Keep a pair of angular-contact bearings in their housing at the foot of a lifting screw. Measured from the screw's axis, the outer rings are 26 mm in diameter and the inner ring's shoulder 15.1 mm. The screw itself is 12 mm and turns. The outer rings stand 0.3 mm above the housing's top face.

That face reaches 21 mm to each side of the axis, 24.5 mm to the front and 22 mm to the back. It has four M3 threads on a 30 mm square. A carriage passes 22 mm to one side, so nothing may stick out there. When the lift is driven down onto its stop, the screw pulls upward with up to 500 N. The air is dry and clean. We need 150 a year.

The retainer must press on the outer rings only and hold 500 N. A flat steel plate does both, so it is laser-cut from 3 mm S235, tumbled and zinc plated, with no machining.

The 21 mm hole leaves a 2.5 mm land on the 26 mm rings and stands about 3 mm clear of the turning inner ring. The plate is 40 mm square with 4 mm corners, which keeps it inside the housing's outline and 2 mm from the carriage.

Four 3.4 mm holes take the M3 screws. Each carries 125 N. The plate is weakest across its middle, where the hole leaves 19 mm of width. On each side of that line two screws pull at 15 mm from it and half the ring's edge pushes back at about 8.3 mm, which makes 250 × 6.7/28.5 = 59 MPa. The 0.3 mm gap under the plate makes sure that it grips the rings, but it also lets the screws bend it: at about 500 N each, the steel reaches its yield point of 235 MPa. An M3 screw's usual 1.2 N m would give some 2000 N, so these four must be tightened to only 0.2 N m, with thread locker. That gives about 330 N each and 155 MPa, and the 1300 N in all still holds the rings against 500 N.

CAD program (build123d, mm):

```python
"""Bearing retainer."""

import math
from build123d import *

UP = (0, 0, 1)
RIGHT = (1, 0, 0)
FRONT = (0, 1, 0)
SIDES = (1, -1)
CUT = Mode.SUBTRACT


def square(centre, across, along=None):
    """The four corners of a hole pattern."""
    return [(centre[0] + i * across / 2, centre[1] + j * (along or across) / 2) for i in SIDES for j in SIDES]


def about(centre, size):
    return centre - size / 2, centre + size / 2


CLEAR = {3: 3.4, 4: 4.5, 5: 5.5, 6: 6.6, 8: 9}
SCREW_AT = (30, -144)
RETAINER_T = 3
RETAINER_SCREWS = square(SCREW_AT, 30)


def block(x, y, z, r=0, axis=Axis.Z, mode=Mode.ADD):
    """A block between limits, its edges along one axis rounded."""
    (x0, x1), (y0, y1), (z0, z1) = sorted(x), sorted(y), sorted(z)
    solid = Solid.make_box(x1 - x0, y1 - y0, z1 - z0, Plane((x0, y0, z0)))
    add(solid.fillet(r, solid.edges().filter_by(axis)) if r else solid, mode=mode)


def outline(corners):
    """A sketch through corners (u, v) or (u, v, radius)."""
    turns = []
    for before, corner, after in zip([corners[-1], *corners], corners, [*corners[1:], corners[0]]):
        p, r = Vector(*corner[:2]), corner[2] if len(corner) > 2 else 0
        a, b = (Vector(*before[:2]) - p).normalized(), (Vector(*after[:2]) - p).normalized()
        half = math.radians(a.get_angle(b)) / 2
        turns.append((p + a * r / math.tan(half), p + (a + b).normalized() * (r / math.sin(half) - r), p + b * r / math.tan(half)) if r else (p, None, p))
    edges = []
    for (start, middle, end), following in zip(turns, [*turns[1:], turns[0]]):
        if middle is not None:
            edges.append(Edge.make_three_point_arc(start, middle, end))
        if (following[0] - end).length > 1e-6:
            edges.append(Edge.make_line(end, following[0]))
    return Face(Wire(edges))


def spun(profile):
    """A solid of revolution about z from (radius, z) corners."""
    return Solid.revolve(Plane.XZ * outline(profile), 360, Axis.Z)


def facing(point, way):
    """A place at the point, its z axis along the way."""
    return Plane(point, x_dir=FRONT if abs(way[0]) > 0.999 else Vector(RIGHT) - Vector(way) * way[0], z_dir=way).location


def repeat(profile, points, way, mode):
    tool = spun(profile)
    add([tool.moved(facing(p, way)) for p in points], mode=mode)


def holes(points, way, d, depth, lead=0):
    """Flat-ended holes from the points along the way, with or without a lead-in."""
    mouth = [(d / 2 + lead, 0), (d / 2, lead)] if lead else [(d / 2, 0)]
    repeat([(0, 0), *mouth, (d / 2, depth), (0, depth)], points, way, CUT)


with BuildPart() as retainer:
    block(about(0, 40), about(0, 40), (0, RETAINER_T), r=4)
    holes([(0, 0, 0)], UP, 21, RETAINER_T)
    holes([(x - SCREW_AT[0], y - SCREW_AT[1], 0) for x, y in RETAINER_SCREWS], UP, CLEAR[3], RETAINER_T)

result = retainer.part
```
